Two cutter motors of a robot mower rise and fall together by 72 mm. We need the part that holds them; 4,000 a year.

Datum is midway between two upright guide rods, 58 mm to each side. Their flanged linear bearings have 21 mm bodies and two M4 screws each, 16 mm before and behind the rod. A lead screw of 10 mm runs through the datum, and its nut takes two M4 screws 14 mm to each side. The motor cups' axes are 87 mm behind and 122.5 mm to each side. Each cup has three M5 threads on a 113 mm circle, the first straight ahead, and its leads come out on the axis.

Behind the rods a bolt head reaches to 50 mm from the datum, and a fork 114 mm wide, its roll included, begins 120 mm back. All that hangs here weighs 7 kg; allow 5 g. The blades overlap closely, so it must stay flat.

Everything bolts to one level, so a single flat plate keeps both motors in one plane with no welds to pull it out of true. I use 6 mm 6061-T6, laser-cut, tapped and coated.

The plan is a broad bridge across the rods with an arm back to each motor. The notch between the arms starts 46 mm behind the rods, just clear of the bolt head, and widens towards the fork.

At 5 g each side carries 172 N at 87 mm, so 15 N m. Across the rod, where the bearing's bore takes most away, about 88 mm of width is left: 88 x 6² / 6 = 528 mm3, and 28 MPa.

Sideways it is more. The bearings slide, so the nut in the middle bears the weight. With no help from the rods, 172 N at 122.5 mm makes 21 N m on the 74 - 13 = 61 mm of width beside the lead screw: 61 x 6² / 6 = 366 mm3, and 58 MPa. 6061-T6 yields at about 240 MPa, so the plate holds.

Bearing bodies pass through 21.2 mm holes and the lead screw through 13 mm. M4 threads for bearings and nut are cut in the plate. A 30 mm hole over each motor lets its leads out.

CAD program (CadQuery, mm):

```python
"""Carrier.

X points forward, Y left and Z up, from the floor under the mower. The datum midway between the guide rods
lies at x = 622, y = 0; the plate's underside is at z = 207.
"""

import math
import cadquery as cq

SIDES = (1, -1)  # left, right
HEAVY = 6
CLEAR = {3: 3.4, 4: 4.5, 5: 5.5, 6: 6.6, 8: 9, 10: 11}  # clearance holes to ISO 273
CUTTER_X = 535
CUT_W = 500
CUT_LAP = 10
BLADE_TIP = (CUT_W + CUT_LAP) / 4
CUTTER_Y = BLADE_TIP - CUT_LAP / 2
CUP_Z = (102, 207)
CUP_PCD = 113
ROD_X = 622
ROD_Y = 58
LINEAR_PCD = 32
NUT_PCD = 28


def both(half):
    """A plan outline from the corners of its left half, rear first."""
    return [*half, *((x, -y, *r) for x, y, *r in reversed(half) if y)]


def polar(r, degrees, u=0, v=0):
    return u + r * math.cos(math.radians(degrees)), v + r * math.sin(math.radians(degrees))


def circle_of(d, count, start=0, u=0, v=0):
    return [polar(d / 2, start + 360 * k / count, u, v) for k in range(count)]


def pairs(spots):
    """Each plan position on the left and on the right."""
    return [(x, s * y) for x, y in spots for s in SIDES]


def cup_screws():
    return [spot for s in SIDES for spot in circle_of(CUP_PCD, 3, 0, CUTTER_X, s * CUTTER_Y)]


def linear_screws():
    return pairs([(ROD_X + s * LINEAR_PCD / 2, ROD_Y) for s in SIDES])


outline = both([(576, 57, 12), (496, 65, 20), (468, 99, 20), (468, 146, 20), (498, 185, 20), (570, 185, 40), (650, 84, 20)])
plate = (
    cq.Workplane("XY", origin=(0, 0, CUP_Z[1]))
    .polyline([(x, y) for x, y, r in outline])
    .close()
    .extrude(HEAVY)
)

for radius in (12, 20, 40):
    spots = [(x, y) for x, y, r in outline if r == radius]
    plate = (
        plate.edges("|Z")
        .filter(lambda e: (round(e.Center().x), round(e.Center().y)) in spots)
        .fillet(radius)
    )

for spots, d in (
    (cup_screws(), CLEAR[5]),
    (pairs([(CUTTER_X, CUTTER_Y)]), 30),
    (pairs([(ROD_X, ROD_Y)]), 21.2),
    (linear_screws(), 4),
    ([(ROD_X, 0)], 13),
    (pairs([(ROD_X, NUT_PCD / 2)]), 4),
):
    holes = cq.Workplane("XY", origin=(0, 0, CUP_Z[1])).pushPoints(spots).circle(d / 2).extrude(HEAVY)
    plate = plate.cut(holes)

result = plate
```
